In a 400 V switchgear panel, each of three phases needs a conductor from the main contactor up to the circuit breaker, for 243 A continuous and a short circuit of 25 kA, with a first peak of 52.5 kA. The contactor's M10 terminal lies 50 mm in front of the mounting plate, and its case begins 15 mm below the terminal's centre. The breaker's M10 terminal is 127.5 mm higher and only 37 mm in front of the plate, in a pocket 32 mm wide that ends 14 mm above the terminal's centre; the phases stand 45 mm apart, and with three per cabinet we need 90 a year.

Copper of 25 x 5 mm carries 243 / 125 = 1.9 A/mm². Over 127.5 mm it has 0.018 mΩ and loses about 1 W, so it adds hardly any heat to the terminals. The width leaves 3.5 mm a side in the breaker's pocket and 20 mm between phases.

The terminals differ by 13 mm in depth. A straight bar would meet them at about 6° and touch on an edge, so the bar is joggled by 13 mm between two flat ends. Each end runs 13 mm past the centre of its 11 mm hole, which stays 2 mm clear of the contactor's case and 1 mm clear of the pocket's end.

In a short circuit neighbouring bars push with 0.2 x 0.866 x 52.5² / 45 = 10.6 N/mm. They bend edgewise: 10.6 x 127.5² / 8 / 521 mm³ = 41 MPa, which copper bar stands.

The bars are laser-cut from ETP sheet, bent and tumbled to remove burrs.

The part in CadQuery (millimetres):

```python
"""Link bar.

The origin is the centre of the contactor's terminal face, 50 mm in front of the mounting plate; y runs up and z away from the plate.
"""

import math

import cadquery as cq

CLEAR = {2.5: 2.9, 3: 3.4, 4: 4.5, 5: 5.5, 6: 6.6, 8: 9, 10: 11, 12: 13.5, 16: 17.5}  # ISO 273, medium
MAIN_Z = 1296
BREAKER_PAD = 113.5
BREAKER_PAD_H = 37
CONTACTOR_PAD = 95
CONTACTOR_Z = 960
PAD_H = 50
BAR_W = 25
BAR_T = 5
LINK_L = MAIN_Z - BREAKER_PAD - CONTACTOR_Z - CONTACTOR_PAD

drop = BREAKER_PAD_H - PAD_H
r = 6  # the inner radius
shift = BAR_T * math.tan(math.atan2(-drop, 80 - 40) / 2)  # from a bend's lower corner to its upper one, along the bar


def corners(*points):
    """The bend edges through the points of the section."""
    first, second = [cq.selectors.NearestToPointSelector((0, y, z)) for y, z in points]
    return first + second


bar = (
    cq.Workplane("YZ")
    .polyline([
        (-13, 0), (40, 0), (80, drop), (LINK_L + 13, drop),
        (LINK_L + 13, drop + BAR_T), (80 + shift, drop + BAR_T), (40 + shift, BAR_T), (-13, BAR_T),
    ])
    .close()
    .extrude(BAR_W / 2, both=True)
    .edges(corners((40, 0), (80 + shift, drop + BAR_T)))
    .fillet(r)
    .edges(corners((40 + shift, BAR_T), (80, drop)))
    .fillet(r + BAR_T)
)
bolt_holes = (
    cq.Workplane("XY")
    .pushPoints([(0, 0), (0, LINK_L)])
    .circle(CLEAR[10] / 2)
    .extrude(BAR_W, both=True)
)

result = bar.cut(bolt_holes)
```
